- One side of a baby toy's foot and ankle; the same piece serves both feet, so 300,000 a year.
- Datum: inner end of the ankle on the leg's axis, 17.5 mm above the floor; distances run outward.
- The body's socket is 15 mm across, its mouth at 7.9 mm. The foot slides in by 4 mm or out by 6.
- A flat slider, 7 mm thick, holds the foot: neck 7.4 mm wide, head 9.6 mm wide from 1.95 to 5 mm, tip at 12 mm.
- Sole: a stiff plate 32 x 40.6 mm from 25.1 to 26.7 mm, its lower edge 14.7 mm below the axis. In front of it soft plastic, 1.4 mm smaller all round, ends at 29 mm.
- The second side meets this one on the upright plane through the axis, with 1.8 mm sockets at 22.8 mm, 3.5 below and 15.5 above the axis.
- 90 N along the leg, or down on the foot's top edge.

Slider and sole plate are both wider than the openings that they show through. Splitting the foot upright lets them be laid in sideways, and the closed foot then holds them.

The half is moulded in ABS. Its ankle is 14.6 mm across with a 1.8 mm wall. A 1.9 mm end wall sits on the body's side of the slider's head; 90 N on the head's two shoulders is 90/(2 x 1.1 x 7) = 6 MPa. A web further out steadies the slider's tip.

The heel starts to flare 11.9 mm out, so the foot can move in by 4 mm. A groove 1.75 mm wide takes the plate's rim, and two webbed posts back the plate from behind. The rim round the sole reaches 3.9 mm beyond its outline and still clears the floor by 0.3 mm.

Two 1.7 mm pins align the halves, and a ridge along the seam starts the ultrasonic weld.

CAD program (build123d, mm):

```python
"""Foot peg half.

The origin lies on the floor, 29.5 mm inward of the brief's datum and 17.5 mm below it.
The leg points along -Y, Z is up, and this half lies on the -X side of the seam.
"""

from functools import cache
from itertools import accumulate, pairwise
from math import dist, radians, tan
from build123d import *

DRAFT = 0.6  # ribs, bosses and bores, degrees
PLAY = 0.2  # radial, in journals and guides
WELD_RIDGE = (0.6, 0.35)  # energy director of an ultrasonic weld, which melts into the other half: width, height
PILOT_D = 1.8
BOSS_D = 4.6
HIP_Z = 17.5
POST_D = {1: 3.8, -1: 2.6}  # with a socket, with a peg
SOLE = [(0, 4.2), (6.5, 5.2), (11, 9), (13.6, 16), (14.6, 27.5), (13.5, 37), (10.7, 40.4), (6, 41.6), (0, 42)]
FOOT_RIM = [(58, 1.3), (57.4, 2.6), (56.2, 3.5), (54.4, 3.9), (52.6, 3.6), (51.2, 2.8)]  # along, beyond the sole
FOOT_HEEL = [(52.4, 3.1, 0), (49.5, 3.1, 0.17), (46.5, 3.1, 0.45), (44, 3.1, 0.74), (42.4, 3.1, 0.92), (41.4, 3.1, 1.02)]  # along, beyond the sole, share of the ankle's circle
FOOT_ROOM = [(44.2, 0.7, 1), (45.8, 0.7, 0.77), (48.1, 0.7, 0.47), (50.9, 0.7, 0.18), (53, 1.5, 0.03), (53.2, 0.1, 0), (54.35, 0.1, 0), (54.55, 1.6, 0), (56.3, 1.6, 0), (56.6, 0.1, 0), (59, 0.1, 0)]  # with the groove for the sole's core
FOOT_WELD = [(45.6, 2, 0.72), (47.9, 2, 0.42), (50.7, 2, 0.14), (53, 2.6, 0), (56, 2.6, 0)]  # the middle of its wall
SOLE_CORE = (54.6, 56.2, 1.4)  # the stiff plate that a sole is moulded on: from, to, beyond the sole
FOOT_POSTS = (14, 33)
ANKLE_R = 7.3
ANKLE_END = 29.5
SLIDER = (5.2, 7)  # half width, thickness
SLIDER_NECK = (3.7, 1, 41.5)  # inside the ankle: half width, half width of its slot, end
SLIDER_HEAD = (4.8, ANKLE_END + 1.95, 34.5)  # behind the ankle's end wall: half width, from, to


def outline(points):
    """A face through points (u, v), or (u, v, corner radius)."""
    with BuildSketch() as face:
        Polygon(*[p[:2] for p in points], align=None)
        for u, v, *radius in points:
            if radius:
                fillet(face.vertices().sort_by_distance((u, v, 0))[0], radius[0])
    return face.sketch


def smooth(points, ends, like=None):
    """A fair curve through the points, with those directions at its ends; curves like the same one loft evenly."""
    own, run = ([0, *accumulate(dist(a, b) for a, b in pairwise(row))] for row in (points, like or points))
    return Edge.make_spline([Vector(p) for p in points], [Vector(e).normalized() * own[-1] / run[-1] for e in ends], parameters=run, scale=False)


def turned(profile, plane=Plane.XY, arc=360):
    """A profile (radius, height) revolved about the plane's z."""
    with BuildPart() as body:
        with BuildSketch(Plane(plane.origin, x_dir=plane.x_dir, z_dir=-plane.y_dir)):
            add(outline(profile) if isinstance(profile, list) else profile)
        revolve(axis=Axis(plane.origin, plane.z_dir), revolution_arc=arc)
    return body.part


def peg(plane, d, length, draft=DRAFT):
    """Round, d across on the plane, and narrowing along its z; a negative draft widens it."""
    return turned([(0, 0), (d / 2, 0), (d / 2 - length * tan(radians(draft)), length), (0, length)], plane)


def block(plane, w, h, length, draft=DRAFT, r=0, shift=0):
    """The same, w by h with corners r, and shifted along the plane's x."""
    more = max(0, -length * tan(radians(draft)))
    with BuildPart() as body:
        with BuildSketch(behind(plane.offset(length)) if more else plane), Locations((shift, 0)):
            if r >= h / 2:
                SlotOverall(w + 2 * more, h + 2 * more)
            elif r:
                RectangleRounded(w + 2 * more, h + 2 * more, r + more)
            else:
                Rectangle(w + 2 * more, h + 2 * more)
        extrude(amount=length, taper=abs(draft))
    return body.part


def boss(plane, d=BOSS_D, tie=0, length=30):
    """A post that ends on the plane; with tie it is drawn out so far along x, into a wall."""
    return block(plane, d + tie, d, length, -DRAFT, d / 2, tie / 2) if tie else peg(plane, d, length, -DRAFT)


def pilot(plane, depth):
    """The socket for a pin, with its lead-in; only the second side has it."""
    r = PILOT_D / 2
    return turned([(0, -0.1), (r + 0.4, -0.1), (r, 0.4), (r - depth * tan(radians(DRAFT)), depth), (0, depth)], plane)


def energy_director(path, plane, high=WELD_RIDGE[1]):
    """The ridge that starts an ultrasonic weld, along points of the plane and rising along its z."""
    points, half = [plane.from_local_coords((*p, 0)) for p in path], WELD_RIDGE[0] / 2
    ways = [(b - a).normalized() for a, b in pairwise(points)]
    with BuildPart() as ridge:
        for p, before, after in zip(points, ways[:1] + ways, ways + ways[-1:]):
            with BuildSketch(Plane(p, x_dir=plane.z_dir.cross(before + after), z_dir=before + after)):
                Polygon((-half, -0.1), (half, -0.1), (half, high - WELD_RIDGE[1]), (0, high), (-half, high - WELD_RIDGE[1]), align=None)
        loft(ruled=True)
    return ridge.part


def behind(plane):
    return Plane(plane.origin, x_dir=plane.x_dir, z_dir=-plane.z_dir)


def sole_line(beyond, share=0, circle=ANKLE_R):
    """The right half of the sole's outline, so far beyond its edge, and drawn by that share toward the ankle's circle."""
    points, out = [Vector(p) for p in SOLE], []
    middle = Vector(0, (SOLE[0][1] + SOLE[-1][1]) / 2)
    for k, p in enumerate(points):
        along = Vector(1, 0) if k == 0 else Vector(-1, 0) if k == len(points) - 1 else ((p - points[k - 1]).normalized() + (points[k + 1] - p).normalized()).normalized()
        q = p + along.rotate(Axis.Z, -90) * beyond
        q += (Vector(0, HIP_Z) + (p - middle).normalized() * circle - q) * share
        out.append((q.X, q.Y))
    return out


def foot_loft(rows, side, past=0, ruled=False):
    """Half a foot through rows (along the leg, beyond the sole, share); a room runs past the seam."""
    with BuildPart() as body:
        for d, beyond, *share in rows:
            points = [(side * x, z) for x, z in sole_line(beyond, *share)]
            (_, z0), (_, z1) = points[0], points[-1]
            with BuildSketch(Plane.XZ.offset(d)):
                with BuildLine():
                    add(smooth(points, ((side, 0.03), (-side, 0.03)), SOLE))
                    Polyline(points[-1], *([(-side * past, z1), (-side * past, z0)] if past else []), points[0])
                make_face()
        loft(ruled=ruled)
    return body.part


def ankle_axis(side):
    return Plane((0, 0, HIP_Z), x_dir=(0, 0, -side), z_dir=(0, -1, 0))


def ankle_room(side, grow=0):
    r, end = ANKLE_R - 1.8 + grow, ANKLE_END + 1.9 - grow
    return turned([(0, end - 0.1), (2, end - 0.1), (r, end), (r, FOOT_ROOM[0][0] + 0.5), (0, FOOT_ROOM[0][0] + 0.5)], Plane((0, 0, HIP_Z), x_dir=(-side, 0, 0), z_dir=(0, -1, 0)))


def slider_slot(side, half, d0, d1, grow=0):
    return block(Plane((-side * 0.5, -(d0 + d1) / 2, HIP_Z), x_dir=(0, 1, 0), z_dir=(side, 0, 0)), d1 - d0, SLIDER[1] + 0.16 + 2 * grow, half + 0.55 + grow)


@cache
def foot_half(side):
    posts = [Plane((0, -SOLE_CORE[0] + POST_D[1] / 2 + 0.4, z), x_dir=(0, 1, 0), z_dir=(side, 0, 0)) for z in FOOT_POSTS]
    with BuildPart() as inside:  # posts that locate the halves and back the sole, a web that steadies the slider
        add([boss(p, POST_D[side], length=19) for p in posts])
        add([block(p, 2.05, 1.2, 19, -DRAFT, shift=-1.025) for p in posts])
        add(foot_loft([(49, 2, 0.3), (52, 2.3, 0), (56, 2.6, 0)], side, 1, True), mode=Mode.INTERSECT)
        add(turned([(0, 39), (2, 39), (ANKLE_R - 1, 38.85), (ANKLE_R - 1, 40.45), (2, 40.3), (0, 40.3)], ankle_axis(side), 180))
    with BuildPart() as half:
        add(foot_loft(FOOT_RIM, side))
        add(foot_loft(FOOT_HEEL, side))
        add(turned([(0, ANKLE_END - 0.18), (2, ANKLE_END - 0.18), (ANKLE_R, ANKLE_END), (ANKLE_R, 43), (0, 43)], ankle_axis(side), 180))
        add(foot_loft(FOOT_ROOM, side, 1, True), mode=Mode.SUBTRACT)
        add(ankle_room(side), mode=Mode.SUBTRACT)
        add(inside.part)
        add([slider_slot(side, SLIDER_NECK[0], ANKLE_END - 1, SLIDER_NECK[2]), slider_slot(side, SLIDER_HEAD[0], SLIDER_HEAD[1] - 0.05, SLIDER_HEAD[2] + PLAY)], mode=Mode.SUBTRACT)
        if side > 0:
            add([pilot(p, 12) for p in posts], mode=Mode.SUBTRACT)
        else:
            add([peg(behind(p), PILOT_D - 0.1, 3, 2) for p in posts])
            for end, way in ((0, -1), (-1, 1)):
                ankle = [(-d, HIP_Z + way * (ANKLE_R - 0.9)) for d in (ANKLE_END + 0.6, FOOT_HEEL[-1][0] + 1.4)]
                add(energy_director(ankle + [(-d, sole_line(*row)[end][1]) for d, *row in FOOT_WELD], Plane.YZ))
    return half.part


result = foot_half(-1)
```
